Over each wheel slide of a delivery robot, a part must hold the tops of two vertical guide rods and take the blow when the slide reaches its upper stop: 1,050 N upward at one rod. From the point midway between the rods on the base plate's top, the rods stand 44 mm fore and aft with M6-threaded ends 47 mm up, and M6 studs rise 102 mm fore and aft, 11 mm to either side. A 20 mm rubber buffer passes up through the middle, 9 mm outboard; the plate's opening reaches 65 mm fore and aft, a wheel cover stands 23 mm outboard, and a rocker lies 62 mm above the plate and dips by up to 11 mm at its rear end. The robot has two, so 800 a year.

The 1,050 N blow lifts one rod near the end of the span, so the legs belong close to the rods. Their inner faces are 75 mm from the middle, 31 mm beyond each rod and clear of the plate's opening.

A folded hat in 3 mm S355, 44 mm wide, does this without welds. I estimate about 230 MPa at the blow, against a yield of 355 MPa, still to be tested; that is why it isn't mild steel. The bends have an inner radius of 6 mm, twice the thickness.

The buffer needs a way 28 mm wide, 4 mm clear all round. Outboard of it no metal would be left, so the notch runs out through the edge, and a 17 mm band inboard ties the two halves.

Rod holes are 6.6 mm and stud holes 7 mm, so the bridge settles where the rods want it before its nuts are tightened. Zinc plating finishes it. At its lowest the rocker comes down to 55 mm above the plate over the front rod, where an ordinary M6 cap head would reach 56 mm, so that rod's screw must have a low head, 4 mm high.

The model, in build123d:

```python
"""Bridge."""

from build123d import *

SKIRT_Z = 119
BRIDGE_T = 3
BASE_T = 4
CLEAR = {3: 3.4, 4: 4.5, 5: 5.5, 6: 6.6}  # ISO 273, medium
BASE_TOP = SKIRT_Z + BASE_T
SHOULDER_X = 103
ROD_Y = 44
BLOCK_W = 38
ROD_X = SHOULDER_X - BLOCK_W / 2
BRIDGE_Z, BRIDGE_W, BRIDGE_LEG, BRIDGE_FOOT, BRIDGE_R, BUFFER_WAY = 170, 44, 78, 112, 6, 28
HOUSING_STUDS = [(x, y) for y in (102, -102) for x in (ROD_X - 11, ROD_X + 11, 160)]
ROCKER_X = 93


def bent(points, t, r):
    """The section of a folded sheet: one face runs through the points, and the sheet lies to its left."""
    near = [Vector(*p) for p in points]
    ways = [(b - a).normalized() for a, b in zip(near, near[1:])]
    lefts = [Vector(-w.Y, w.X) for w in ways]
    mitres = [lefts[0], *((a + b) / (1 + a.dot(b)) for a, b in zip(lefts, lefts[1:])), lefts[-1]]
    far = [p + m * t for p, m in zip(near, mitres)]
    with BuildSketch() as section:
        Polygon(*near, *reversed(far), align=None)
        for k, (a, b) in enumerate(zip(ways, ways[1:]), 1):
            inner, outer = (far[k], near[k]) if a.cross(b).Z > 0 else (near[k], far[k])
            fillet(section.vertices().sort_by_distance(inner)[0], r)
            fillet(section.vertices().sort_by_distance(outer)[0], r + t)
    return section.sketch


def fold(axis, start, end, points, t, r=None):
    """Adds a folded sheet that runs along an axis; the points are (y, z), (x, z) or (x, y)."""
    plane, way = {"x": (Plane.YZ.offset(start), (1, 0, 0)), "y": (Plane.XZ.offset(-start), (0, 1, 0)),
                  "z": (Plane.XY.offset(start), (0, 0, 1))}[axis]
    extrude(plane * bent(points, t, r or t), amount=end - start, dir=way)


def holes(plane, places, d, depth):
    """Cuts round holes that reach depth to each side of a plane."""
    with Locations(plane), Locations(*places):
        Cylinder(d / 2, 2 * depth, mode=Mode.SUBTRACT)


leg, top = BRIDGE_LEG - BRIDGE_T, BRIDGE_Z - BASE_TOP
with BuildPart() as bridge:
    fold("x", -BRIDGE_W / 2, BRIDGE_W / 2,
         [(-BRIDGE_FOOT, 0), (-leg, 0), (-leg, top), (leg, top), (leg, 0), (BRIDGE_FOOT, 0)], BRIDGE_T, BRIDGE_R)
    holes(Plane.XY, [(x - ROD_X, y) for x, y in HOUSING_STUDS if x < SHOULDER_X], 7, BRIDGE_T)
    holes(Plane.XY.offset(top), [(0, ROD_Y), (0, -ROD_Y)], CLEAR[6], BRIDGE_T)
    with BuildSketch(Plane.XY.offset(top)), Locations((ROCKER_X - ROD_X + BRIDGE_W / 2, 0)):
        SlotCenterToCenter(BRIDGE_W, BUFFER_WAY)
    extrude(amount=BRIDGE_T, mode=Mode.SUBTRACT)

result = bridge.part
```
